Behind each shoulder of a powered exoskeleton, a link joins two parallel, nearly upright hinges so that the drive can follow the arm. From the inner hinge's axis, the outer one lies 60 mm outward and 62 mm forward, and the wearer's shoulder moves in the corner between them. Both neighbours are 22 mm high at the hinge and turn on 8 mm pins, in flanged polymer bushes 10 mm outside with 1 mm flanges and 6.5 mm shanks. The inner neighbour has stop faces for flat sides 7.5 mm off the axis, between 8.5 and 16 mm from it; the outer one has flats that come to rest on a wall 8.5 mm behind its pin, at ±45°. The lift loads the inner hinge with 37 Nm of tilt, and a 50 N side push adds up to 17 Nm about the pins. A 4 mm cable loom has to be held along the link. 200 a year.

A straight bar between the hinges would cut the corner where the shoulder moves, so the link runs outward first and then bends forward, with a 29 mm radius inside. The loom follows that inner curve, held by a clamp on two M3 screws 21 mm apart.

Height is what resists the tilt. At 40 mm, both forks have ears 7.9 mm thick round a 24.2 mm gap, which leaves 0.2 mm of play over the flanges. The bushes of each hinge stand about 30 mm apart, so 37 Nm put 1250 N on each.

After the bend the band is 9 mm thick. A side push bends it by at most 17 Nm, which gives about 32 MPa. The sides stay straight up to 16 mm from the inner pin, because the stop faces land there, and the outer fork ends in a flat wall for the other pair.

I mill it from 7075 plate in two set-ups, with a third for the clamp's screw holes, cut the forks with a side cutter, and anodise it. Bevels of 1.2 mm take off the outer edges.

The model, in CadQuery:

```python
"""Link."""

import math
import cadquery as cq

FORK_GAP = 24.2
HORN_REACH = 16
LINK_H, LINK_EAR, LINK_BEVEL, LINK_WEB, LINK_OUT, LINK_AHEAD = 40, 7.5, 1.2, 8.5, 60, 62
LINK_BOW, LINK_BOW_R, LINK_CLAMP_ANGLE, LINK_CLAMP_PITCH, LINK_BAND = (16, 36.5), 29, -40, 21, 48
TONGUE_R, TONGUE_WALL, TONGUE_FLAT = 8, 8.5, (6, 13)  # the outer hinge's stop faces begin and end so far from its pin
BUSH_D = 10


def polar(r, angle, centre=(0, 0)):
    return centre[0] + r * math.cos(math.radians(angle)), centre[1] + r * math.sin(math.radians(angle))


def outline(corners):
    """A sketch through corners (x, y) or (x, y, radius)."""
    points = [c[:2] for c in corners]
    sketch = cq.Sketch().polygon([*points, points[0]])
    for x, y, radius in (c for c in corners if len(c) > 2):
        sketch = sketch.reset().vertices(cq.selectors.NearestToPointSelector((x, y, 0))).fillet(radius)
    return sketch.reset()


LINK_PINS = [(0, 0), (LINK_OUT, LINK_AHEAD)]
LINK_CLAMP_SEAT = cq.Plane(
    origin=(*polar(LINK_BOW_R, LINK_CLAMP_ANGLE, LINK_BOW), 0),
    xDir=(0, 0, 1),
    normal=(*polar(-1, LINK_CLAMP_ANGLE), 0),
)
LINK_CLAMP_SCREWS = [(LINK_CLAMP_PITCH / 2, 0), (-LINK_CLAMP_PITCH / 2, 0)]

e, inner, side, end = LINK_EAR, LINK_BOW[0] + LINK_BOW_R, LINK_OUT + TONGUE_FLAT[1], LINK_AHEAD + TONGUE_R
ear = [(side, LINK_AHEAD - 5, 5), (LINK_OUT + 5, end, TONGUE_R), (LINK_OUT - 5, end, TONGUE_R), (inner, LINK_AHEAD - TONGUE_R, 10)]
plan = [(-e, -e, e - 0.1), (inner + 9, -e, inner + 9 - HORN_REACH), (inner + 9, LINK_BAND, 5.5), (side, LINK_BAND, 3), *ear, (inner, e, LINK_BOW_R), (-e, e, e - 0.1)]

fork_slot = cq.Workplane("XY", origin=(-10, 0, 0)).box(
    LINK_WEB + 10, 20, FORK_GAP, centered=(False, True, True)
)
tongue_slot = cq.Workplane("XY", origin=(inner - 5, LINK_AHEAD - TONGUE_WALL, 0)).box(
    side + 1 - (inner - 5), end + 1 - (LINK_AHEAD - TONGUE_WALL), FORK_GAP, centered=(False, False, True)
)
pin_holes = cq.Workplane("XY").pushPoints(LINK_PINS).circle(BUSH_D / 2).extrude(LINK_H / 2, both=True)
clamp_holes = (
    cq.Workplane(LINK_CLAMP_SEAT)
    .workplane(offset=-13)
    .pushPoints(LINK_CLAMP_SCREWS)
    .circle(3 / 2)
    .extrude(14)
)

link = (
    cq.Workplane("XY")
    .workplane(offset=-LINK_H / 2)
    .placeSketch(outline(plan))
    .extrude(LINK_H)
    .faces("|Z")
    .edges()
    .chamfer(LINK_BEVEL)
    .cut(fork_slot)
    .cut(tongue_slot)
    .cut(pin_holes)
    .cut(clamp_holes)
)

result = link
```
